We need the lower half of the oil-filled gear case on which a robot arm turns. Datum: turning axis and the joint face with the frame above, depths downward, x to the rear.

- Frame: joint face about 407 x 290 mm, tapped M8 wherever you put screws.
- Slewing bearing: outer ring 210 x 25, seat 38 deep, twelve M8 screws on a 187 circle. It must slide 0.15 mm each way to set the gear mesh.
- Shaft seal 140 x 170 x 12 below it. The track for its lip, on a fixed sleeve, spans depths 49 to 78.
- Pinion bearing: cup 40 across at x = 137, y = -7, back face 12.25 deep.
- Stop: a fixed 19.5 mm pin at radius 175 in front, top 36 deep. Allow 170° of turn each way, at 2.9 kN.

The base's deck lies 90 deep. Beyond radius 200 its rear box rises to a depth of 21. Tilting load is 1,500 N m. Oil must be drainable. 1,000 a year.

This piece is an oil pan, a bearing housing and an end stop at once. Grey iron in a sand mould makes all three together and is stiff under the bearing.

The pan is an 11 mm plate, which clears the rear box. From it a neck of 234 mm diameter hangs down round bearing and seal, with about 11 mm of wall beside the bearing. The bearing's seat is bored to 210.3 mm, and that 0.3 mm is the play for setting the mesh.

A mesh and a seal both suffer if their centres wander. The seats of slewing bearing, seal and pinion bearing are therefore cut in one set-up with the two dowel holes that locate the cover on the frame. Fourteen M8 screws close the joint.

The stop lug is cast on, 30 mm wide at its root. It meets the pin at about 172°, just past the working range. It ends at radius 190, clear of the rear box. One drain empties the pan, and a second one in the neck empties the pocket above the seal.

The model, in FreeCAD:

```python
"""Turn cover. Here z rises from the floor: the joint face lies at z = 198, and a depth d below it at z = 198 - d."""

import math
import FreeCAD as App
import Part
from FreeCAD import Vector

X, Y, Z = Vector(1, 0, 0), Vector(0, 1, 0), Vector(0, 0, 1)
SIDES = (-1, 1)


class Gear:
    def __init__(self, module, teeth):
        self.module = module
        self.teeth = teeth

    @property
    def radius(self):
        return self.module * self.teeth / 2


class Holes:
    """Like holes that open toward way. Steps are (kind, diameter, depth from the mouth); kinds: flat, fit (finely bored), drill, ream, tap."""

    def __init__(self, way, spots, steps, through=False, above=0):
        self.way = way
        self.spots = spots
        self.steps = steps
        self.through = through
        self.above = above  # metal that the first step clears above the mouth


def circle_of(count, diameter, start=0, centre=(0, 0)):
    return [polar(diameter / 2, start + 360 * k / count, centre) for k in range(count)]


def polar(radius, angle, centre=(0, 0)):
    return centre[0] + radius * math.cos(math.radians(angle)), centre[1] + radius * math.sin(math.radians(angle))


def both_sides(*spots):
    return [(x, side * y) for x, y in spots for side in (SIDES if y else (1,))]


def disc(diameter, x=0, y=0):
    return [(x, y, diameter / 2)]


def on(height, spots):
    return [(x, y, height) for x, y in spots]


def housing_bore(bearing):
    return bearing[1] - (0.02 if bearing[1] > 30 else 0.01)  # N7


def zero_mark(way, spot):
    """Two of these line up at an axis's zero, where its turn counter is set"""
    return Holes(way, [spot], [("drill", 2.5, 0.8)], False, 0.5)


DRAFT = 1.5
LEAD_IN = 0.5
DRILL_POINT = 140
PITCH = {3: 0.5, 4: 0.7, 5: 0.8, 6: 1, 8: 1.25, 10: 1.5, 12: 1.5, 16: 1.5}  # M12 and M16 are fine threads
SETTING_PLAY = 0.3
MOTOR_PINION, FIRST_GEAR = Gear(1, 11), Gear(1, 149)
MAIN_PINION = Gear(2, 12)
TURN_GEAR = Gear(2, 125)
FIRST_CENTRES = MOTOR_PINION.radius + FIRST_GEAR.radius
TURN_LIFT = 85
TURN_ANGLES = (-3, -64)
TURN_PINION_AT = polar(MAIN_PINION.radius + TURN_GEAR.radius, TURN_ANGLES[0])
TURN_MOTOR_AT = polar(FIRST_CENTRES, TURN_ANGLES[1], TURN_PINION_AT)
PINION_BEARING = (17, 40, 13.25, 11)
PINION_CUPS = (100.75, 176.25)
SLEW_BEARING, SLEW_Z = (90, 210, 25), 160  # bolted crossed roller bearing
SLEW_OUTER_BOLTS = circle_of(12, 187, 15)
NECK_SEAL = (140, 170, 12)
NECK_SEAL_Z = 134
STOP_RADIUS = 175
PINION_BOSS = 58
TURN_CASE = [(-78, 0, 70), (-75, -75, 70), (186, -75, 70), (189, 0, 70), (60, 75, 70), (-75, 75, 70)]
TURN_SEAM = 198
TURN_BOLTS = [*both_sides((-135, 48), (-110, 122), (-56, 134), (56, 134)), (130, -134), (205, -131), (245, -70), (247, 10), (205, 58), (135, 99)]
TURN_DOWELS = [(168, -134), (172, 78)]
PLUG_SEAT = [("flat", 20, 0), ("tap", 12, 12)]
TURN_COVER_Z, NECK, NECK_Z, TURN_STOP_LUG = 187, 234, 124, (30, 146)
SUMP_DRAIN = (0, -114, 151)  # empties the neck down to its seal
TURN_COVER_HOLES = {
    "slew": Holes(Z, [(0, 0, TURN_SEAM)], [("fit", SLEW_BEARING[1] + SETTING_PLAY, TURN_SEAM - SLEW_Z)]),  # the play sets the backlash
    "seal": Holes(Z, [(0, 0, SLEW_Z)], [("fit", NECK_SEAL[1], SLEW_Z - NECK_SEAL_Z)]),
    "neck": Holes(-Z, [(0, 0, NECK_Z)], [("flat", 146, NECK_SEAL_Z - NECK_Z)], True),
    "slew bolts": Holes(Z, on(SLEW_Z, SLEW_OUTER_BOLTS), [("tap", 8, 16)]),
    "pinion": Holes(Z, [(*TURN_PINION_AT, TURN_SEAM)], [("fit", housing_bore(PINION_BEARING), TURN_SEAM - TURN_LIFT - PINION_CUPS[0])]),
    "dowels": Holes(Z, on(TURN_SEAM, TURN_DOWELS), [("ream", 8, TURN_SEAM - TURN_COVER_Z)], True),
    "bolts": Holes(-Z, on(TURN_COVER_Z + 1, TURN_BOLTS), [("flat", 15, 0), ("drill", 9, 10)], True, 2),
    "zero 1": zero_mark(-X, (-115.2, 0, 137)),
    "drain seat": Holes(-Z, [(*TURN_MOTOR_AT, TURN_COVER_Z + 1)], PLUG_SEAT[:1], False, 2),
    "drain": Holes(Z, [(*TURN_MOTOR_AT, TURN_SEAM)], [("tap", 12, 10)], True),
    "sump plug": Holes(-Y, [SUMP_DRAIN], PLUG_SEAT, False, 3),
    "sump drain": Holes(-Y, [SUMP_DRAIN], [("drill", 9, 31)], True),
}


def tangent_normals(outline):
    """The way that the tangent from each circle to the next faces, in degrees."""
    return [math.degrees(math.atan2(b[1] - a[1], b[0] - a[0]) - math.acos((a[2] - b[2]) / math.dist(a[:2], b[:2]))) for a, b in zip(outline, outline[1:] + outline[:1])]


def hull(outline, z):
    """The wire around an outline of circles, at height z."""
    normals, edges = tangent_normals(outline), []
    for a, b, before, after in zip(outline, outline[1:] + outline[:1], normals[-1:] + normals, normals):
        start, middle, end = [Vector(*polar(a[2], angle, a), z) for angle in (before, before + (after - before) % 360 / 2, after)]
        edges.append(Part.Arc(start, middle, end).toShape())
        edges.append(Part.LineSegment(end, Vector(*polar(b[2], after, b), z)).toShape())
    return Part.Wire(edges)


def lump(outline, start, end, draft=DRAFT, edge=0):
    """An outline extruded from start down to end, narrowing by its draft; edge rounds the end."""
    inset = (start - end) * math.tan(math.radians(draft))
    if len(outline) == 1:
        x, y, r = outline[0]
        block = Part.makeCone(r - inset, r, start - end, Vector(x, y, end))
    else:
        narrowed = [(x, y, r - inset) for x, y, r in outline]
        block = Part.makeLoft([hull(narrowed, end), hull(outline, start)], True, True)
    if edge:
        rim = [e for e in block.Edges if all(abs(v.Z - end) < 1e-4 for v in e.Vertexes)]
        block = block.makeFillet(edge, rim)
    return block


def spun(points):
    corners = [Vector(r, 0, z) for r, z in points]
    return Part.Face(Part.makePolygon(corners + corners[:1])).revolve(Vector(0, 0, 0), Z, 360)


def pilot_hole(kind, diameter, depth):
    """Diameter and depth of the drill that goes before a blind tap or reamer."""
    return {"tap": (diameter - PITCH.get(diameter, 0), depth + 3 * PITCH.get(diameter, 0)), "ream": (diameter - 0.2, depth + 1)}.get(kind, (diameter, depth))


def hole_tool(holes):
    """The room that one hole takes, with its mouth at the origin."""
    top = holes.above + 0.01
    points = [(0, top)]
    for kind, diameter, depth in holes.steps:
        r = diameter / 2
        if kind in ("fit", "ream"):
            points += [(r + LEAD_IN, top), (r, top - LEAD_IN), (r, -depth)]
        else:
            points += [(r, top), (r, -depth)]
        top = -depth
    if holes.through:
        points[-1:] = [(r, top - 0.01), (0, top - 0.01)]
    elif kind in ("drill", "ream", "tap"):
        size, reach = pilot_hole(kind, diameter, depth)
        points += [(size / 2, top), (size / 2, -reach), (0, -reach - size / 2 / math.tan(math.radians(DRILL_POINT / 2)))]
    else:
        points.append((0, top))
    return spun(dict.fromkeys(points))


def machine(part, table):
    for holes in table.values():
        tool = hole_tool(holes)
        turn = App.Rotation(Z, holes.way)
        for spot in holes.spots:
            part = part.cut(tool.transformed(App.Placement(Vector(*spot), turn).toMatrix()))
    return part.removeSplitter()


def turn_cover_casting(stock=0):
    cover = lump(TURN_CASE, TURN_SEAM + 4, TURN_COVER_Z, edge=2)
    cover = cover.fuse(lump(disc(NECK), TURN_COVER_Z + 1, NECK_Z, 2, 8)).removeSplitter()
    # the circle along which the neck meets the case
    root = [e for e in cover.Edges if abs(e.CenterOfMass.z - TURN_COVER_Z) < 1e-3 and e.Length > 2 * NECK]
    cover = cover.makeFillet(5, root)
    cover = cover.fuse(lump(disc(PINION_BOSS, *TURN_PINION_AT), TURN_COVER_Z + 1, TURN_COVER_Z - 8, 5, 3)).removeSplitter()
    cover = cover.fuse(lump([(STOP_RADIUS, 0, TURN_STOP_LUG[0] / 2), (NECK / 2 - 8, 0, 8)], TURN_COVER_Z + 1, TURN_STOP_LUG[1], 2, 3)).removeSplitter()
    return cover.cut(Part.makeBox(500, 400, 20, Vector(-200, -200, TURN_SEAM + stock)))


result = machine(turn_cover_casting(), TURN_COVER_HOLES)
Part.show(result)
```
